- Links a robot's upper arm to its forearm, and houses the forearm's roll drive.
- Datum: elbow axis along x; z toward the forearm, y up.
- It swings between fork faces at x ±57.5.
- Left: reducer output face at x -54, 62 pilot, eight M4 on a 46 circle, one 5 mm dowel. The screws can only come from inside.
- Right: a fixed 50 mm stub with a 50 × 65 × 7 bearing and a 50 × 65 × 6 seal. Cables enter through it.
- Roll axis: along z at y 40; the forearm begins at z 88. Its reducer has its output face at z 90, its flange seat at z 70, a 64 pilot and twelve M3 on 74. An 80 × 100 × 7 seal closes the seam.
- The roll motor, 60 square and 97 long, faces forward at z 11, on x -7, y -1.6. It hangs on a slotted 4 mm plate, held by two M5 screws at z 15, and drives the reducer by a belt. A cover closes the rear with four M3.
- Inside, facing the rear at z -22, a cable bracket and two earth tags take an M4 screw each. An M10 × 1 grease plug goes in on the right.
- Peak torque: 107 N m at the elbow, 43 in roll.
- Splashed coolant; metal up to 80 °C; 600 a year.

Two axes at right angles, a motor and cables share one closed shell, so it is A356 sand-cast round a core, heat treated and machined from four sides. Cast walls are about 5 mm.

The hub's machined faces stand at x ±56, 1.5 mm off the fork. On the left an 8 mm web takes the output screws. They go in through the right-hand bore, which is 60 at its narrowest; their heads reach 53 across. With about 5.5 kN in each, friction holds 8 × 5.5 kN × 0.15 × 0.023 m = 152 N m against 107.

The bearing's seat is bored 64.96 for a 65 ring, because aluminium outgrows steel by about 0.037 at 80 °C. That alone doesn't keep every ring tight: at H7 the seat may be 64.99 and the ring 64.987, which is 0.04 loose when hot. So the ring goes in with retaining compound.

The barrel grows from a flat-bottomed tail, which holds the motor, to a round 110 at the seam, which leaves 4 to 5 mm round most of the 100 seal bore and 3.5 behind the zero mark. The tail is open at z -52, so the motor enters from behind and its end stands in the cover.

The model, in FreeCAD:

```python
"""Elbow housing. J3 is the elbow axis, J4 the forearm's roll axis.

Origin and axes are the brief's, but the names differ: UP is +z, toward the forearm, and REAR is +y, the brief's up.
"""

import math
import FreeCAD as App
import Part
from FreeCAD import Vector

UP = Vector(0, 0, 1)
DOWN = Vector(0, 0, -1)
RIGHT = Vector(1, 0, 0)
LEFT = Vector(-1, 0, 0)
REAR = Vector(0, 1, 0)
J4_Y, J4_SEAM = 40, 88  # the forearm's axis and its turning seam, from J3
STOCK = 2.5  # on machined faces of castings
DRAFT = math.tan(math.radians(1))
LEAD_IN = 0.5
TIGHT = 0.02
PULL_DOWEL = 5
MARK, MARK_RUN = 3, 10  # the zero marks are milled slots; a 3 mm blade goes into both at zero
POST = 10  # cast bosses for the covers' screws
CORE_PRINT = 30  # how far a hollow runs on past its mouth
PITCH = {3: 0.5, 4: 0.7, 5: 0.8, 10: 1}  # M10 is the plug's fine thread
CLEAR = {4: 4.5}
# reducers; a bolt ring is its diameter, number of screws and their size
J3_OUT_D, J3_OUT_RING = 62, (46, 8, 4)
J4_OD, J4_FLANGE, J4_RING, J4_PILOT = 84, (13, 20), (74, 12, 3), 64
J4_BELT = (5, 40, 20, 26)  # pitch, teeth, driver, driven
STUB_BEARING_OD = 65
STUB_BEARING_GRIP = 0.04
J4_SEAL_OD, J4_SEAL_WIDTH = 100, 7
PLATE_SEAT = 3
CABLE_D = 5
CABLE_PITCH = 5.2
J3_OUTPUT = -54
ELBOW_R, ELBOW_X, BARREL_R, ELBOW_WALL, ELBOW_HUB, SEAM_GAP, TAIL_Z = 50, 56, 55, 5, -46, 0.5, -52
HUB_STEP = (47, 53)  # the hub ends in a smaller ring: its radius, and where it begins
BARREL = [(TAIL_Z - STOCK, 49, -45, 12, 70, 0.9, 0.7), (-28, 50.5, -45, 16, 77, 0.9, 0.64),
          (0, 52, -44, 21, 83, 0.9, 0.58), (28, 52.5, -38, 28, 88, 0.88, 0.55),
          (52, 53, -26, 34, 91, 0.76, 0.55), (72, 54, -17, 38, 93.5, 0.59, 0.55), (J4_SEAM + 2, BARREL_R, -15, J4_Y, 95, 0.55, 0.55)]
TAIL = [(22.5, -18, 25), (6, 25, 42), (-6, 25, 42), (-22.5, -18, 25)]
TAIL_SCREWS = [(37.5, -33), (25, 57.5), (-25, 57.5), (-37.5, -33)]
ELBOW_PLUG = Vector(51.5, J4_Y, 58)
ZERO_RIB_Z = 3
J4_OUTPUT, J4_MOTOR_X, J4_MOTOR_Z = 90, -7, 11  # the motor lies to the left, and the harness from J3 is tied to its right side
J4_PLATE_THICK = 4
J4_SLOTS = [(-24, 37), (36, 28)]
BRACKET_THICK = 1.5
BRACKET_HOLE = 8
ELBOW_BOSS_Z = -22
ELBOW_EARTHS = [Vector(side * 15, 53, ELBOW_BOSS_Z) for side in (1, -1)]  # the lead from the upper arm, and the one to the forearm
ELBOW_DATUM = 20  # this bore carries the J3 axis from one set-up to the next


def frame(at, way):
    """A place whose z points along way."""
    x_dir = REAR if way.x else RIGHT
    return App.Placement(at, App.Rotation(x_dir, way.cross(x_dir), way, "ZXY"))


def polar(r, angle):
    return r * math.cos(math.radians(angle)), r * math.sin(math.radians(angle))


def bolt_ring(ring, at=Vector(), way=UP):
    """The points of a bolt ring, half a pitch off the frame's x axis."""
    return [frame(at, way).multVec(Vector(*polar(ring[0] / 2, (k + 0.5) * 360 / ring[1]), 0)) for k in range(ring[1])]


def arcs_of(circles, grow=0):
    """Start, middle and end of each arc of an outline."""
    circles = [(a, b, max(r + grow, 0.5)) for a, b, r in circles]
    normals = [math.degrees(math.atan2(q[1] - p[1], q[0] - p[0]) - math.acos((p[2] - q[2]) / math.dist(p[:2], q[:2])))
               for p, q in zip(circles, circles[1:] + circles[:1])]
    arcs = []
    for (a, b, r), first, last in zip(circles, normals[-1:] + normals, normals):
        sweep = (last - first) % 360
        arcs.append([Vector(a + u, b + v, 0) for u, v in (polar(r, first + part * sweep) for part in (0, 0.5, 1))])
    return arcs


def outline(circles, grow=0):
    arcs, edges = arcs_of(circles, grow), []
    for arc, following in zip(arcs, arcs[1:] + arcs[:1]):
        edges += [Part.Arc(*arc).toShape(), Part.LineSegment(arc[2], following[0]).toShape()]
    return Part.Wire(edges)


def oblong(wide, high, r, centre):
    return [(centre[0] + x * (wide / 2 - r), centre[1] + y * (high / 2 - r), r) for x, y in ((1, -1), (1, 1), (-1, 1), (-1, -1))]


def prism(wire, start, end, at=Vector(), way=UP):
    solid = Part.Face(wire).extrude(Vector(0, 0, end - start))
    solid.Placement = frame(at + way * start, way)
    return solid


def tapered(circles, ends):
    """An outline in y and z, lofted along x; each end is its x and how much the outline grows there."""
    wires = []
    for x, grow in ends:
        wire = outline(circles, grow)
        wire.Placement = frame(Vector(x, 0, 0), RIGHT)
        wires.append(wire)
    return Part.makeLoft(wires, True, True)


def turned(profile, at=Vector(), way=UP):
    """A profile of (radius, height), revolved about way."""
    points = [Vector(r, 0, h) for r, h in profile]
    solid = Part.Face(Part.makePolygon(points + points[:1])).revolve(Vector(), Vector(0, 0, 1), 360)
    solid.Placement = frame(at, way)
    return solid


def rod(d, start, end, at=Vector(), way=UP):
    solid = Part.makeCylinder(d / 2, end - start)
    solid.Placement = frame(at + way * start, way)
    return solid


def block(x, y, z):
    return Part.makeBox(x[1] - x[0], y[1] - y[0], z[1] - z[0], Vector(x[0], y[0], z[0]))


def pitch_radius(pitch, teeth):
    return pitch * teeth / (2 * math.pi)


def belt_run(pitch, teeth, driver, driven):
    """Distance between the axes."""
    r1, r2 = pitch_radius(pitch, driver), pitch_radius(pitch, driven)
    slope = 0
    for _ in range(6):
        centres = (pitch * teeth - math.pi * (r1 + r2) - 2 * slope * (r1 - r2)) / (2 * math.cos(slope))
        slope = math.asin((r1 - r2) / centres)
    return centres


def facing(at, way):
    """All beyond the plane goes."""
    return [rod(900, 0, 30, at, way)]


def seat(at, way, d, deep, fit=False):
    """A fit is H7 and has a lead-in."""
    r = d / 2
    mouth = [(r, -LEAD_IN), (r + LEAD_IN, 0), (0, 0)] if fit else [(r, 0), (0, 0)]
    return [turned([(0, -deep), (r, -deep), *mouth], at, way)]


def mark(at, way, deep):
    """A zero mark: at is its round end, and it runs out along the frame's x axis."""
    return [prism(outline([(0, 0, MARK / 2), (MARK_RUN, 0, MARK / 2)]), -deep, 0, at, way)]


def pilot_hole(d, deep, kind):
    """Diameter and depth that are drilled before tapping or reaming."""
    if kind == "tapped":
        return d - PITCH[d], deep + 2 * PITCH[d]
    return round(d - 0.2, 1), deep + 1


def holes(points, way, d, deep, kind="drilled"):
    """Holes that are drilled, tapped, reamed or sunk."""
    r = d / 2
    profile = [(0, 0), (r, 0), (r, -deep), (0, -deep)]
    if kind in ("tapped", "reamed"):
        pilot, end = pilot_hole(d, deep, kind)
        core = pilot / 2
        profile[3:] = [(core, -deep), (core, -end), (0, -end - core * math.tan(math.radians(20)))]
    return [turned(profile, point, way) for point in points]


def tapped_ring(ring, at, way, deep):
    return holes(bolt_ring(ring, at, way), way, ring[2], deep, "tapped")


def clear_ring(ring, at, way, deep):
    return holes(bolt_ring(ring, at, way), way, CLEAR[ring[2]], deep)


def output_dowel(ring, at, way, deep):
    """One dowel between a reducer's output screws clocks the link"""
    point = frame(at, way).multVec(Vector(ring[0] / 2, 0, 0))
    return holes([point], way, PULL_DOWEL - TIGHT / 2, deep, "reamed")


J4_SEAT = J4_OUTPUT - J4_FLANGE[1]
J4_MOTOR_Y = J4_Y - math.sqrt(belt_run(*J4_BELT) ** 2 - J4_MOTOR_X ** 2)
J4_PLATE_SCREWS = [Vector(J4_MOTOR_X + x, J4_MOTOR_Y + y, J4_MOTOR_Z + J4_PLATE_THICK) for x, y in J4_SLOTS]
ELBOW_FACE = J4_SEAM - SEAM_GAP
HARNESS = (CABLE_PITCH + CABLE_D) / 2  # half its thickness
ELBOW_BRACKET = Vector(0, J4_Y + HARNESS + BRACKET_THICK / 2, ELBOW_BOSS_Z)
BRACKET_SCREW = ELBOW_BRACKET + REAR * BRACKET_HOLE


def on_j4(z):
    return Vector(0, J4_Y, z)


ELBOW_FEATURES = {
    "left face": facing(Vector(-ELBOW_X, 0, 0), LEFT),
    "J3 output pilot": seat(Vector(-ELBOW_X, 0, 0), LEFT, J3_OUT_D, ELBOW_X + J3_OUTPUT, True),
    "J3 output screws": clear_ring(J3_OUT_RING, Vector(J3_OUTPUT, 0, 0), LEFT, 13),
    "J3 dowel": output_dowel(J3_OUT_RING, Vector(J3_OUTPUT, 0, 0), LEFT, 13),
    "right face": facing(Vector(ELBOW_X, 0, 0), RIGHT),
    "bearing bore": seat(Vector(ELBOW_X, 0, 0), RIGHT, STUB_BEARING_OD - STUB_BEARING_GRIP, 14, True),
    "bearing relief": seat(Vector(ELBOW_X - 14, 0, 0), RIGHT, STUB_BEARING_OD - 5, 6),
    "datum bore": holes([Vector(ELBOW_HUB + STOCK, 0, 0)], RIGHT, ELBOW_DATUM, 16, "reamed"),
    "J3 mark": mark(Vector(ELBOW_X, HUB_STEP[0] - 0.5, 0), RIGHT, 5),
    "J3 output screw heads": holes(bolt_ring(J3_OUT_RING, Vector(ELBOW_HUB + 4, 0, 0), RIGHT), RIGHT, 8, 4, "sunk"),
    "plug face": holes([ELBOW_PLUG + RIGHT * 4.5], RIGHT, 15, 4.5, "sunk"),
    "plug": holes([ELBOW_PLUG], RIGHT, 10, 11, "tapped"),
    "seam": facing(on_j4(ELBOW_FACE), UP),
    "J4 mark": mark(Vector(BARREL_R, J4_Y, ELBOW_FACE), UP, 7),
    "seal bore": seat(on_j4(ELBOW_FACE), UP, J4_SEAL_OD, J4_SEAL_WIDTH, True),
    "reducer flange room": seat(on_j4(ELBOW_FACE - J4_SEAL_WIDTH), UP, J4_OD + 1, ELBOW_FACE - J4_SEAL_WIDTH - J4_SEAT),
    "reducer pilot": seat(on_j4(J4_SEAT), UP, J4_PILOT, 22, True),
    "reducer screws": tapped_ring(J4_RING, on_j4(J4_SEAT), UP, 11),
    # from the plug, past the reducer's flange, to the output bearing and the seal's lip
    "grease way": holes([Vector(J4_OD / 2 - 0.5, J4_Y, ELBOW_FACE - J4_SEAL_WIDTH)], UP, 5, ELBOW_FACE - J4_SEAL_WIDTH - ELBOW_PLUG.z, "sunk"),
    "tail face": facing(Vector(0, 0, TAIL_Z), DOWN),
    "tail screws": holes([Vector(x, y, TAIL_Z) for x, y in TAIL_SCREWS], DOWN, 3, 7.5, "tapped"),
    "motor plate pads": holes([at + DOWN * PLATE_SEAT for at in J4_PLATE_SCREWS], DOWN, 16, PLATE_SEAT, "sunk"),
    "motor plate screws": holes(J4_PLATE_SCREWS, DOWN, 5, 11.5, "tapped"),
    "boss pads": holes([at + DOWN * 3 for at in (BRACKET_SCREW, *ELBOW_EARTHS)], DOWN, 10, 3, "sunk"),
    "bracket screw": holes([BRACKET_SCREW], DOWN, 4, 10.5, "tapped"),
    "earth screws": holes(ELBOW_EARTHS, DOWN, 4, 10.5, "tapped"),
}


def blended(body, hub, r):
    """The barrel and the hub joined with a fillet where they meet."""
    both = body.fuse(hub)
    # the hub's own edges are circles and lines
    meeting = [e for f in both.Faces if isinstance(f.Surface, Part.Cone)
               for e in f.Edges if isinstance(e.Curve, Part.BSplineCurve)]
    return both.makeFillet(r, meeting)


def barrel_section(z, half, bottom, widest, top, below, above, wall=0):
    half, edges = half - wall, []
    for s, y, full in ((1, bottom + wall, below), (1, top - wall, above), (-1, top - wall, above), (-1, bottom + wall, below)):
        curve = Part.BezierCurve()
        curve.setPoles([Vector(0, y, z), Vector(s * full * half, y + math.copysign(full * half * DRAFT, widest - y), z),
                        Vector(s * half, widest + full * (y - widest), z), Vector(s * half, widest, z)])
        edges.append(curve.toShape())
    return Part.Wire(edges)


def barrel(wall=0):
    return Part.makeLoft([barrel_section(*row, wall=wall) for row in BARREL], True, False, False, 8)


def zero_ribs(y, z):
    """Two short ribs on the right side; the J4 zero mark is milled between them."""
    return [tapered(oblong(2.5, 9, 0.8, (y + side, z)), ((BARREL_R - 2, 0.6), (BARREL_R + 1.5, 0))) for side in (-2.5, 2.5)]


def elbow_housing_skin():
    half = ELBOW_X + STOCK
    hub = turned([(0, -half), (ELBOW_R - 0.6, -half), (ELBOW_R + 0.6, 0), (ELBOW_R - 0.6, half), (0, half)], way=RIGHT)
    step = [HUB_STEP, (ELBOW_R + 6, HUB_STEP[1] + 0.5), (ELBOW_R + 6, half + 1), (HUB_STEP[0] - 0.2, half + 1)]
    x, y, z = ELBOW_PLUG
    teardrop = tapered([(y, z, 9.5), (y, z - 15, 3)], ((x - 6, 1.5), (x + 3, 0)))
    gauge_lug = tapered(oblong(18, 10, 2, (84, 62)), ((0, 0.7), (36, 0)))
    skin = blended(barrel(), hub, 3)
    skin = skin.cut([turned(step, way=way) for way in (LEFT, RIGHT)])
    return skin.fuse([gauge_lug, *zero_ribs(J4_Y, J4_SEAM - ZERO_RIB_Z), teardrop])


def elbow_housing_room():
    room = barrel(ELBOW_WALL + 0.5).common(block((-60, 60), (-60, 100), (TAIL_Z + 5, J4_SEAT - 9)))
    room = room.fuse(rod(2 * (ELBOW_R - ELBOW_WALL), -42, 36, way=RIGHT))
    room = room.fuse(prism(outline(TAIL, -ELBOW_WALL), TAIL_Z - CORE_PRINT, TAIL_Z + 8))
    room = room.cut([rod(70, -ELBOW_HUB - STOCK, 60, way=LEFT), rod(76, 38, 60, way=RIGHT), rod(18, -21, 5, ELBOW_PLUG, RIGHT)])  # bosses for output, bearing and plug
    room = room.cut([rod(POST, TAIL_Z - CORE_PRINT, TAIL_Z + 12, Vector(x, y, 0)) for x, y in TAIL_SCREWS])
    for boss in (BRACKET_SCREW, *ELBOW_EARTHS):  # each hangs on a rib
        room = room.cut([rod(9, -STOCK, 15, boss), block((-3, 3), (0, 30), (1.5, 15)).translated(boss)])
    for x, y, z in J4_PLATE_SCREWS:  # brackets for the motor plate
        room = room.cut([block(sorted((x, 2.2 * x)), (y - 1, y + 9), (z + 1.5, z + 16)), rod(11, -STOCK, 16, Vector(x, y, z))])
    return room


skin = elbow_housing_skin()
room = elbow_housing_room()

link = skin.cut(room)
link = link.cut([tool for tools in ELBOW_FEATURES.values() for tool in tools])

result = link.removeSplitter()
Part.show(result)
```
